A bin fork hangs on two upright 10 mm side plates that narrow to a neck just ahead of their hinge, and each neck needs stiffening against sideways bending. From the hinge axis, the neck reaches 39 mm up and 40 mm down as far as about 100 mm ahead, the fork's 42 × 3 mm tube is welded along its top edge, a 32 mm boss surrounds the hinge, and a latch plate covers the first 28 mm ahead, leaving 23 mm free outside the side plate. On a 10% cross slope a full bin pushes each plate sideways with 300 N, 490 mm ahead of the hinge; 80 stiffeners a year are needed, for outdoor use.

At 60 mm ahead of the hinge the push makes 300 × 430 = 129 N m, which would put about 98 MPa into the 79 × 10 mm plate alone. That is strong enough but springy. The tube on top takes most of the bending: its second moment of area is 70,300 mm⁴ against the plate's 6,600 mm⁴, and where the two bend together the stress is only about 35 MPa. So the rib is not needed for strength; it adds stiffness to the plate, through which the push passes from the tube down to the hinge.

It is a 6 mm S355 strip, laser cut, welded on edge along the hinge's height. Standing 22 mm out, it makes the plate alone about six times as stiff, but plate and tube together only about 1.5 times (112,500 against 76,900 mm⁴), and still clears the latch plate by 1 mm.

It begins 22 mm ahead of the axis, which leaves 6 mm beside the boss for a weld. The full depth lasts to 60 mm, then tapers to 4 mm at 230 mm, well into the deeper part of the side plate. The taper lets the stiffness fade, where a blunt end would gather stress at the weld.

The model, in CadQuery:

```python
"""Web rib."""

import cadquery as cq

WEB_RIB = [(22, 0), (230, 0), (230, 4), (60, 22), (22, 22)]
CHEEK_T = 6

rib = cq.Workplane("XY").polyline(WEB_RIB).close().extrude(CHEEK_T / 2, both=True)

result = rib
```
